- Insulating core of a small 12 V motor's commutator. Datum: the end of the rotor's nylon sleeve; distances run rearward.
- Shaft: 2.03 mm, ground; the hub must grip it.
- Sleeve: 4 mm across, with three notches 1.1 mm wide and 1 mm deep, 120° apart, which time the commutator.
- Three copper shells, 0.4 mm thick, make a 6 mm track that ends at 6.6 mm. Each has a tang, 1.2 mm wide, turned outward from 0.8 to 1.2 mm, in line with a notch. The shells must not touch or turn; a ring squeezes them inward.
- A thrust washer runs against the hub's rear end, at 7.3 mm: up to 3 N.
- Heat from soldering at the tangs, and brush sparks; up to 5,200 rpm.
- 200,000 a year.

Sparks and soldering heat rule out a plain plastic, so the hub is moulded in glass-filled PBT of a V0 grade. The bore is reamed to 2.02 mm, only 0.01 tight, since plastic bears less press than metal.

Three dogs, 0.9 mm wide and 0.8 high, enter the sleeve's notches. They set the angle and take the drive, so the light press fit doesn't have to.

The flange is 0.8 mm thick and backs the tangs. Three pads under it leave slots 1.3 mm wide, which hold each 1.2 mm tang at its angle. The barrel is 5.22 mm across, 0.02 more than the shells' inside, so the ring squeezes them on to solid plastic. Three ribs, 0.6 mm wide and about 0.2 high, keep the shells apart and stay 0.2 mm below the track, out of the brushes' way.

The barrel runs on to 7.3 mm, past the shells, so the thrust washer touches plastic and never the live copper.

The model, in CadQuery:

```python
"""Commutator hub. Its flange's top is z = 0 and meets the sleeve's end, and rearward is -z; three dogs on it key into the sleeve, three pads under it clock the tangs, and three ribs part the shells."""

import cadquery as cq

PRESS = 0.02
EDGE = 0.15
HUB_BORE = 2.02
POLES = 3
SLEEVE_D = 4
COMMUTATOR_D = 6
SEGMENT_T = 0.4
SEGMENT_L = 5.8
TANG_W = 1.2
HUB_L, HUB_FLANGE_D, HUB_FLANGE_T, HUB_RIB_W, HUB_RIB_H = 7.3, 8.4, 0.8, 0.6, 0.2
DOG_W, DOG_H = 0.9, 0.8  # the hub's dogs in the sleeve's notches time and drive the commutator
bore = HUB_BORE

flange = cq.Workplane("XY").circle(HUB_FLANGE_D / 2).extrude(-HUB_FLANGE_T)
hub = (
    cq.Workplane("XY")
    .circle((COMMUTATOR_D + PRESS) / 2 - SEGMENT_T)  # the ring presses the shells into it
    .extrude(-HUB_L)
    .faces("<Z")
    .edges()
    .chamfer(EDGE)
    .union(flange)
)

pads = (
    cq.Workplane("XY", origin=(0, 0, -HUB_FLANGE_T))
    .circle(HUB_FLANGE_D / 2)
    .circle(COMMUTATOR_D / 2)
    .extrude(-SEGMENT_T)
    .polarArray(COMMUTATOR_D / 2, 0, 360, POLES)
    .rect(COMMUTATOR_D / 2, TANG_W + 0.1)
    .cutBlind(-SEGMENT_T)
)
hub = hub.union(pads)

rib = cq.Workplane("XY", origin=(0, 0, -HUB_FLANGE_T - SEGMENT_L)).box(
    COMMUTATOR_D / 2 - SEGMENT_T + HUB_RIB_H, HUB_RIB_W, HUB_FLANGE_T + SEGMENT_L, centered=(False, True, False)
)
dog = cq.Workplane("XY").box(SLEEVE_D / 2, DOG_W, DOG_H, centered=(False, True, False))
for i in range(POLES):
    angle = i * 360 / POLES
    hub = hub.union(rib.rotate((0, 0, 0), (0, 0, 1), angle + 180 / POLES))
    hub = hub.union(dog.rotate((0, 0, 0), (0, 0, 1), angle))

result = hub.cut(cq.Workplane("XY", origin=(0, 0, -HUB_L)).circle(bore / 2).extrude(HUB_L + DOG_H))
```
